Each motor of a spraying drone sits on a saddle on top of its arm tube. We need the lower half of that clamp, which on four of the six arms also carries a spray boom.

Datum: x along the tube, outward from the rotor's axis; z up from the tube's axis.

1. Tube: 40 mm outside, laminate, easily marked by a screw end.
2. Saddle: its flat underside is at z = +0.5, with M4 threads at x = −42 and +24, y = ±25. The screws are M4 × 20.
3. Boom: a flange 4.5 mm thick, fixed from below by two M4 × 10 screws at x = ±21, y = 0.
4. A lamp inside the tube's end is held by an M3 screw from below at x = 39.
5. Lift of 220 N pulls the saddle upward. A snagged nozzle puts 10 N m on the boom's flange.
6. Wet, with crop chemicals. 1,800 a year.

Lift pulls the saddle off the tube, so this half, underneath, is what carries the tube up: 220 × 42 / 66 / 2 = 70 N on each outer screw, on top of the clamping force.

Every feature except the holes runs straight along the tube. That makes it an extrusion in 6061-T6, sawn to 100 mm, drilled in a jig and anodised, with no milling.

The ears are 11 mm thick, which leaves 8 mm of each M4 × 20 screw for the saddle. They stop at z = −0.5, so a 1 mm gap remains and the screws squeeze the tube instead of closing metal on metal.

A flat foot, 24 mm wide, takes the boom. Its screws enter by 10 − 4.5 = 5.5 mm. I make the metal under the bore 6 mm thick, so the thread is fully used and the screw ends stay 0.5 mm off the laminate.

The model, in build123d:

```python
"""Pod cap."""

from collections import namedtuple
from build123d import *

TUBE_D = 40
SMA_D = 6.35
SMA_PITCH = 25.4 / 36
POD_FROM, POD_TO, POD_W, SPLIT = -55, 45, 60, 0.5
POD_SCREWS = [(x, y) for x in (-42, 24) for y in (-25, 25)]
CAP_WALL, CAP_EAR, CAP_FOOT, CAP_FOOT_W = 3.5, 11, 26, 24
LAMP_SCREW_X = 39
FLANGE_SCREW = 21
BOOM_AT = {"Side": 0, "Centre": -114}
PITCH = {2.5: 0.45, 3: 0.5, 4: 0.7, 5: 0.8, 6: 1, SMA_D: SMA_PITCH}
UP, DOWN = (0, 0, 1), (0, 0, -1)
BOTH = (1, -1)
Drilled = namedtuple("Drilled", "at along d depth thread reamed", defaults=[0, False])


def tapped(at, along, d, depth):
    return Drilled(at, along, d, depth + 3 * PITCH[d], depth)


def drill(holes):
    """Cuts plain and tapped holes in the part being built."""
    cutters = []
    for h in holes:
        mouth = Plane(h.at, z_dir=h.along)
        cutters.append(Solid.make_cylinder((h.d - PITCH[h.d] if h.thread else h.d) / 2, h.depth, mouth))
        if h.thread:
            cutters[-1] += Solid.make_cylinder(h.d / 2, h.thread, mouth)
    add(cutters, mode=Mode.SUBTRACT)


def cap_section():
    with BuildSketch(Plane.YZ) as sketch:
        Circle(TUBE_D / 2 + CAP_WALL)
        RectangleRounded(POD_W, 2 * (CAP_EAR + SPLIT), 1)
        RectangleRounded(CAP_FOOT_W, 2 * CAP_FOOT, 1)
        Circle(TUBE_D / 2, mode=Mode.SUBTRACT)
        with Locations((0, POD_W / 2 - SPLIT)):
            Rectangle(2 * POD_W, POD_W, mode=Mode.SUBTRACT)
    return sketch.sketch


BOOM_HOLES = [tapped((s * FLANGE_SCREW, 0, -CAP_FOOT), UP, 4, 8) for s in BOTH]
POD_CAP_HOLES = [*(Drilled((x, y, -SPLIT), DOWN, 4.5, CAP_EAR + 2) for x, y in POD_SCREWS), Drilled((LAMP_SCREW_X, 0, -CAP_FOOT), UP, 3.4, 8),
                 *(h._replace(at=(h.at[0] + BOOM_AT["Side"], *h.at[1:])) for h in BOOM_HOLES)]
section = cap_section()
start = POD_FROM
end = POD_TO
holes = POD_CAP_HOLES

with BuildPart() as half:
    extrude(Pos(start, 0, 0) * section, end - start)
    drill(holes)

result = half.part
```
